- Closes the lower front of a purge cabinet, where the operator stands and shoes and trolleys knock against it.
- Datum: bottom centre of the frame's front face. All heights are from there.
- Behind it is a welded frame of 38.1 mm square tube: posts centred at x ±329.7, a sill centred 19 mm up, a cross rail centred 665.5 mm up.
- The console's sheet covers the upper half of that cross rail. Its lower edge is 666 mm up.
- The side panels' outer faces are at x ±350.3, and their front edges end 0.2 mm behind the frame's front face. At most 0.5 mm of these edges may show.
- Nothing is mounted on the panel. Fitters take it off for service from the front.
- The cabinet holds 220 V wiring. Its frame is earthed, and the panel must be earthed to it. The frame's M5 rivet nuts are set in bare steel.
- Clean room, wiped down. Up to 5 kg is acceptable.
- 30 a year.

Knocks from shoes and trolleys matter more here than weight. The panel is 1.21 mm DC01 steel. Bending stiffness goes with E x t³: 210 x 1.77 = 372 for this sheet, against 70 x 3.51 = 246 for 1.52 mm aluminium. It weighs 0.466 m² x 1.21 x 7.85 = 4.4 kg, inside the limit.

The frame backs all four edges, so a flat laser-cut blank is enough, powder coated for wiping. At 700 mm wide it covers all but 0.3 mm of the side panels' front edges. At 665 mm high it leaves a 1 mm seam under the console.

Thirteen M5 screws hold it: four along the top, three along the sill and three up each post, 250 mm apart. The top row sits only 9.5 mm from the edge, because the console takes the other half of that rail. Holes of 6.5 mm let each screw find its thread 0.75 mm off centre in a welded frame. The powder coat would insulate the panel, so the middle screw of the sill row gets a toothed washer under its head. The washer bites through to the steel, and the screw joins the panel to the earthed frame. It must go back in whenever the panel has been off.

The model, in FreeCAD:

```python
"""Front panel."""

import FreeCAD as App
import Part
from FreeCAD import Vector

BOTH = (-1, 1)

SHEET = 1.21
TUBE = 38.1
WIDE = {4: 5.3, 5: 6.5}  # clearance where a sheet meets the welded frame or a stack of fittings
WIDTH = 700
BOTTOM_Z = 80
SEAM_Z = 745.5
SEAM = 1
SIDE_X = WIDTH / 2
FRAME_X = SIDE_X - SHEET
POST_X = FRAME_X - TUBE / 2
SILL_Z = BOTTOM_Z + TUBE / 2
SEAM_ROW, POST_ROW, SEAM_OFFSET = (-321, -111, 111, 321), (160, 410, 660), 10
FRONT_TOP_SCREWS = [(x, SEAM_Z - SEAM_OFFSET) for x in SEAM_ROW]
FRONT_SCREWS = FRONT_TOP_SCREWS + [(s * POST_X, z) for s in BOTH for z in POST_ROW] + [(x, SILL_Z) for x in (-200, 0, 200)]

part = Part.makeBox(WIDTH, SEAM_Z - SEAM / 2 - BOTTOM_Z, SHEET, Vector(-SIDE_X, 0, 0))
corners = [e for e in part.Edges if e.BoundBox.ZLength > SHEET / 2]
part = part.makeFillet(1, corners)

# The panel lies flat: height above its bottom edge runs along y
holes = [Part.makeCylinder(WIDE[5] / 2, SHEET, Vector(x, z - BOTTOM_Z, 0)) for x, z in FRONT_SCREWS]
part = part.cut(holes)

result = part
Part.show(result)
```
